An air shower's narrow wall holds a clean-air chamber above and a service space below. This part is the floor between them.

- Datum: centre of its underside, 496 mm above ground; y points to the outer skin.
- The cabinet's sheets leave 998 x 128 clear, with 3 mm inside radii in the two corners at the outer skin. Two seam flanges, together 2 mm thick, reach in from the outer skin to y = 50 at x = 0; where they bend out of the skin, they too have 3 mm inside radii.
- The air chamber's side walls stand on top at x ±275. Between them the air is at 430 Pa: 430 x 0.55 x 0.126 = 30 N downward. No air may leak past.
- Outside the chamber, at (-385, 0), a sensor cable comes down with its plug, through a rubber grommet for a 30 mm hole in 1 mm sheet.
- Seats for cable ties are spot-welded underneath at x -280 and -140.
- Filtered air only touches it above.
- 300 a year.

Tightness matters more than strength here. The air's 30 N is small: over the 126 mm span, 1.0 mm sheet sees about 430 Pa x 126² / 8 x 6 = 5 MPa.

I fold the deck from laser-cut stainless 304 as a pan, 998 x 128 with four flanges 20 high. The flanges lie flat on the inner wall and the outer sheets, so the welder has a lap to close all round instead of a bare edge. Unpainted 304 sheds nothing into the filtered air.

The seam flanges would hold the deck off the outer skin. A slot 2.4 wide and 15.2 deep lets them by, and small notches clear the radii in the corners and at the seam flanges' roots. The weld fills both; the slot lies inside the air chamber and would leak if left open.

The only other opening is the 30 mm hole for the grommet. It sits at x = -385, well outside the chamber's wall, so the cable never enters the pressurised air.

The model, in OpenSCAD:

```openscad
// Slim deck.

$fn = 96;

DEPTH = 1000;
SLIM_COLUMN = 145;
T = 1;
LONG_R = 3;  // inside radius of the outer sheets' bends, which the notches clear
FIT = 0.2;  // gap at a corner, a bonded edge or a sliding fit
SET_BACK = 15;  // inner walls behind the columns' edges
SLIM_DEEP = SLIM_COLUMN - SET_BACK;
SEAM_FLANGE = 15;
CAP_FLANGE = 20;
CHASE = 385;  // cable way from the middle
GROMMET = 30;  // hole
eps = 0.01;

// The four corners of a rectangle.
function grid(span) = [for (i = [-1, 1], j = [-1, 1]) [i * span[0] / 2, j * span[1] / 2]];

// A rectangle on y = 0 with its two lower corners rounded.
module trough(w, h, r) {
    hull() {
        for (i = [-1, 1])
            translate([i * (w / 2 - r), r])
                circle(r);
        translate([-w / 2, r])
            square([w, h - r]);
    }
}

// A channel along y with its web on z = 0 and its legs up; the inside radius is t.
module channel(length, w, h, t) {
    rotate([90, 0, 0])
        linear_extrude(length, center = true)
            difference() {
                trough(w, h, 2 * t);
                translate([0, t])
                    trough(w - 2 * t, h, t);
            }
}

// A pan on z = 0 with four walls folded up, over a square relief at each corner.
module tray(l, w, h, t) {
    channel(w - 4 * t, l, h, t);
    rotate([0, 0, 90])
        channel(l - 4 * t, w, h, t);
}

// A pan that closes a cabinet's section, notched for the shells' corners and seam flanges.
module bulkhead(deep) {
    l = DEPTH - 2 * T;
    w = deep - 2 * T;
    difference() {
        tray(l, w, CAP_FLANGE, T);
        // the welds fill these notches, but no bead is drawn
        for (p = concat([[0, w / 2]], grid([l, w])))
            translate([p[0] - LONG_R - T, p[1] - LONG_R, -eps])
                cube([2 * (LONG_R + T), 2 * LONG_R, CAP_FLANGE + 2 * eps]);
        translate([0, w / 2, -eps])
            linear_extrude(CAP_FLANGE + 2 * eps)
                hull()
                    for (j = [-1, 1])
                        translate([0, j * (SEAM_FLANGE - T)])
                            circle(T + FIT);
    }
}

difference() {
    bulkhead(SLIM_DEEP);
    translate([-CHASE, 0, -eps])
        cylinder(d = GROMMET, h = T + 2 * eps);
}
```
